We need the member that joins a humanoid's knee drive to the plate under its hip-twist drive. Datum: knee centre, x outboard, y back, z up.

- Drive: face against x = −23, body 114 across and outboard; 92 mm nose, six M5 threads on a 104 mm circle, one at the top; 4 mm dowel on that circle, front or back.
- Shin: turns 0 to 130°, nearest face x = −32. Folded, its cover reaches y = 30 at z = 84.
- Plate above: groove 46 wide, centred on x = −8, floor at z = 178; four M5 screws at x = −23 and 7, y = ±20.
- Covers: M3 screws at x = 15, y = ±18, z = 150, and in the front edge at y = −28, x = −27, z = 156.

One-legged standing bends it sideways by 33 N m just above the knee; the drive peaks at 185 N m. One design serves both legs, turned about z. 100 a year.

The drive and the shin leave 9 mm between them at the knee, so the beam is an 8 mm plate there, x = −31 to −23. That takes 3 mm of metal under each M5 head and the 5 mm head itself, flush, 1 mm clear of the shin.

Above the drive there is room to go deep, so from z = 62 the section grows to 46 mm, which also fills the groove. The neck narrows to 37 mm to let the shin fold behind it.

The weakest section is the plate at z = 59, 41.5 × 8.13 mm where the radius under the step begins. Sideways bending gives 33,000/457 = 72 MPa and drive torque 185,000/2,334 = 79 MPa. Milled from 7075 plate, the beam carries the sum of 151 MPa about three times over; 6061 would manage less than twice.

That holds for a single load, not for years of walking. With the section growing from z = 59 and the inside corner sharp, the plate would carry 156 MPa there, and a sharp root at least doubles the stress. Steps that come near both loads would then swing it between 0 and about 310 MPa, or ±155, where 7075 lasts at about ±115. A radius there would have less than 2 mm of room over the drive. So the step lies at z = 62 and its corner has a 4 mm radius; it ends at z = 58, still clear of the drive's body at 57. Half as large as the plate is thick, it raises the stress only about 1.4 times, to ±106, where 7075 lasts at about ±130. The plate is no weaker for the higher step, as the radius thickens it where the neck narrows.

Two pockets leave a 4 mm floor and walls of about 6 mm or more; their corners, 5.5 mm at the tightest, suit a 10 mm cutter. The outline is the same front and back, and both edges carry the M3 thread, so the beam fits either leg.

The model, in build123d:

```python
"""Thigh beam."""

import math
from collections import namedtuple
from build123d import *

X, Y, Z = Vector(1, 0, 0), Vector(0, 1, 0), Vector(0, 0, 1)
LEFT, RIGHT = 1, -1
CUT = Mode.SUBTRACT
Motor = namedtuple("Motor", "d stack length gap_d bore rim rated peak rpm stator_grams rotor_grams")
Gears = namedtuple("Gears", "ratio width pin_circle roller throw grams")  # one cycloidal stage: ratio + 1 rollers in the ring, two opposed discs on the eccentric
Size = namedtuple("Size", "name family d motor gears bearing_bore bearing_kn pilot out_circle out_screw seat seat_circle seat_screw rear_circle rear_screw rear_angles")
LARGE = Size("Large", "Large", 114, Motor(100, 18, 28, 75, 62, 2.5, 2.9, 8.1, 2000, 520, 190), Gears(27, 15.5, 78, 4, 0.9, 540), 70, 9.8, 44, 58, 6, 8, 104, 5, 107, 4, (45, 135))
SLIM_BEARING = 8  # width and section of the crossed roller bearings
DOWEL = 4
DOWEL_ANGLE = 90
DOWEL_ROOM = 0.2  # in a link's hole for a clocking dowel: the pilot alone centres the link
PITCH = {2: 0.4, 2.5: 0.45, 3: 0.5, 4: 0.7, 5: 0.8, 6: 1, 8: 1.25}
CLEAR = {2: 2.4, 2.5: 2.9, 3: 3.4, 4: 4.5, 5: 5.5, 6: 6.6}
COUNTERBORE = {2: 4.4, 2.5: 5, 3: 6, 4: 7.5, 5: 9, 6: 10.8}
RABBET = 1
THIGH_PLATE, THIGH_HEAD, THIGH_HALF, THIGH_NECK, THIGH_RIB = (-31, -23), (177, 187), 28, 18, 15
KNEE_DRIVE = Plane((THIGH_PLATE[1], 0, 0), x_dir=Z, z_dir=-X)
SEAT_FLOOR = 3
FAR = 600  # beyond every cover


def rod(d, start, way, length=FAR):
    """A cylinder from start along way."""
    return Solid.make_cylinder(d / 2, length, Plane(start, z_dir=way))


def ring(circle, count, first=0):
    """Points on a bolt circle."""
    return [polar(circle / 2, first + 360 * k / count) for k in range(count)]


def polar(r, angle):
    return r * math.cos(math.radians(angle)), r * math.sin(math.radians(angle))


def lifted(way, level, point):
    """A point (u, v) of the plane square to "x" (y, z), "y" (x, z) or "z" (x, y)."""
    k = "xyz".index(way)
    return Vector(*point[:k], level, *point[k:2])


def corners(points):
    """A polygon's corners (u, v, radius), anticlockwise, as the circles that its outline runs round."""
    circles = []
    for a, (u, v, r), b in zip(points[-1:] + points[:-1], points, points[1:] + points[:1]):
        back, on = Vector(a[0] - u, a[1] - v).normalized(), Vector(b[0] - u, b[1] - v).normalized()
        centre = Vector(u, v) + (back + on).normalized() * (r / math.sin(math.radians(back.get_angle(on) / 2)))
        circles.append((centre.X, centre.Y, r if on.cross(back).Z > 0 else -r))
    return circles


def rectangle(u, v, r):
    return corners([(u[0], v[0], r), (u[1], v[0], r), (u[1], v[1], r), (u[0], v[1], r)])


def outline(way, level, circles):
    """The face inside a line drawn taut round circles (u, v, r), anticlockwise. r = 0 is a sharp corner, r < 0 a hollow one."""
    if len(circles) == 1:
        return Face(Wire.make_circle(circles[0][2], Plane(lifted(way, level, circles[0]), z_dir=lifted(way, 1, (0, 0)))))
    runs = []
    for (u0, v0, r0), (u1, v1, r1) in zip(circles, circles[1:] + circles[:1]):
        out = math.atan2(v1 - v0, u1 - u0) - math.acos((r0 - r1) / math.hypot(u1 - u0, v1 - v0))
        runs.append([lifted(way, level, (u + r * math.cos(out), v + r * math.sin(out))) for u, v, r in ((u0, v0, r0), (u1, v1, r1))])
    edges = []
    for (a, b), (c, _) in zip(runs, runs[1:] + runs[:1]):
        edges += [Edge.make_line(a, b)] + ([Edge.make_tangent_arc(b, b - a, c)] if (c - b).length > 1e-4 else [])
    return Face(Wire(edges))


def pad(way, span, circles, mode=Mode.ADD):
    """Extrudes an outline between two levels."""
    extrude(outline(way, span[0], circles), amount=span[1] - span[0], dir=lifted(way, 1, (0, 0)), mode=mode)


def holes(way, span, points, d):
    """Plain holes between two levels."""
    add([rod(d, lifted(way, min(span), p), lifted(way, 1, (0, 0)), abs(span[1] - span[0])) for p in points], mode=CUT)


def tapped(way, level, depth, points, m):
    """Blind threads from a face; the drill goes three pitches further. A negative depth runs against the axis."""
    holes(way, (level, level + depth), points, m)
    holes(way, (level, level + depth + math.copysign(3 * PITCH[m], depth)), points, m - PITCH[m])


def tapped_under(wells):
    """The frame's threads for a cover's screws."""
    for f in wells:
        add([rod(f.m, f.at, -f.way, 2 * f.m), rod(f.m - PITCH[f.m], f.at, -f.way, 2 * f.m + 3 * PITCH[f.m])], mode=CUT)


def bearing_d(size):
    return size.bearing_bore + 2 * SLIM_BEARING


def thread_d(size):
    """The retainer's thread, pitch 1."""
    return bearing_d(size) + 2


def nose_d(size):
    return thread_d(size) + 4


def dowel_point(circle, side=LEFT):
    return polar(circle / 2, side * DOWEL_ANGLE)


def in_plane(plane, points, z=0):
    return [plane.from_local_coords((u, v, z)) for u, v in points]


def screw_holes(plane, points, m, floor, depth):
    """Counterbored holes from the face in that plane outward."""
    for p in in_plane(plane, points):
        add([rod(CLEAR[m], p, plane.z_dir, floor)] + ([rod(COUNTERBORE[m], p + plane.z_dir * floor, plane.z_dir, depth - floor)] if depth > floor else []), mode=CUT)


def pilot_bore(plane, d, depth):
    add([rod(d, plane.origin, plane.z_dir, depth), Solid.make_cone(d / 2 + 0.4, d / 2, 0.4, plane)], mode=CUT)


def dowel_holes(plane, points, d, depth):
    add([rod(d + DOWEL_ROOM, p, plane.z_dir, depth) for p in in_plane(plane, points)], mode=CUT)


def seat_for(drive, size):
    """Takes a module by its front face: the bore for its nose, six screws, and its dowel on the left or the right limb."""
    dowel_holes(drive, [dowel_point(size.seat_circle, s) for s in (LEFT, RIGHT)], DOWEL, size.seat)
    pilot_bore(drive, nose_d(size), size.seat)
    screw_holes(drive, ring(size.seat_circle, 6), size.seat_screw, SEAT_FLOOR, size.seat)


def front_and_back(wells):
    """Threads on both edges, so that one link serves both sides."""
    return wells + [Fix((x, -y, z), -way) for (x, y, z), way, *_ in wells]


THIGH_HEAD_SCREWS = [(x, s * 20) for x in (THIGH_PLATE[0] + 8, THIGH_RIB - 8) for s in (1, -1)]


def thigh_outline(grow=0):
    """Seen along the knee's axis: the ring, and the neck that lets the knee fold."""
    right = [(THIGH_NECK + 12.5, 66, -12), (THIGH_HALF - 40, 128, 40), (THIGH_HALF, THIGH_HEAD[0] + RABBET, 0)]
    return [(u, v, r + grow) for u, v, r in [(0, 0, LARGE.d / 2 + 1.5), *right, *[(-u, v, r) for u, v, r in right[::-1]]]]


Fix = namedtuple("Fix", "at way m reach", defaults=(3, FAR))  # a cover screw: where the cover bears, the way out through it, its thread, the pillar's length
THIGH_FRONT_WELL = Fix((THIGH_PLATE[0] + 4, -THIGH_HALF, 156), -Y)
THIGH_WELLS = [Fix((THIGH_RIB, s * 18, 150), X) for s in (-1, 1)]

x0, x1 = THIGH_PLATE
with BuildPart() as beam:
    pad("x", (x0, THIGH_RIB), thigh_outline())
    pad("y", (-FAR, FAR), rectangle((x1, FAR), (-FAR, LARGE.d / 2 + 5), 4), CUT)  # room for the drive; the radius under the step is for fatigue
    pad("x", (x0 + 4, THIGH_RIB), corners([(-12, 68, 5.5), (12, 68, 5.5), (22, 128, 8), (22, 143, 5.5), (-22, 143, 5.5), (-22, 128, 8)]), CUT)
    pad("x", (x0 + 4, THIGH_RIB), rectangle((-12, 12), (150, 171), 5.5), CUT)
    seat_for(KNEE_DRIVE, LARGE)
    tapped("z", THIGH_HEAD[0] + RABBET, -14, THIGH_HEAD_SCREWS, 5)
    tapped_under(THIGH_WELLS + front_and_back([THIGH_FRONT_WELL]))

result = beam.part
```
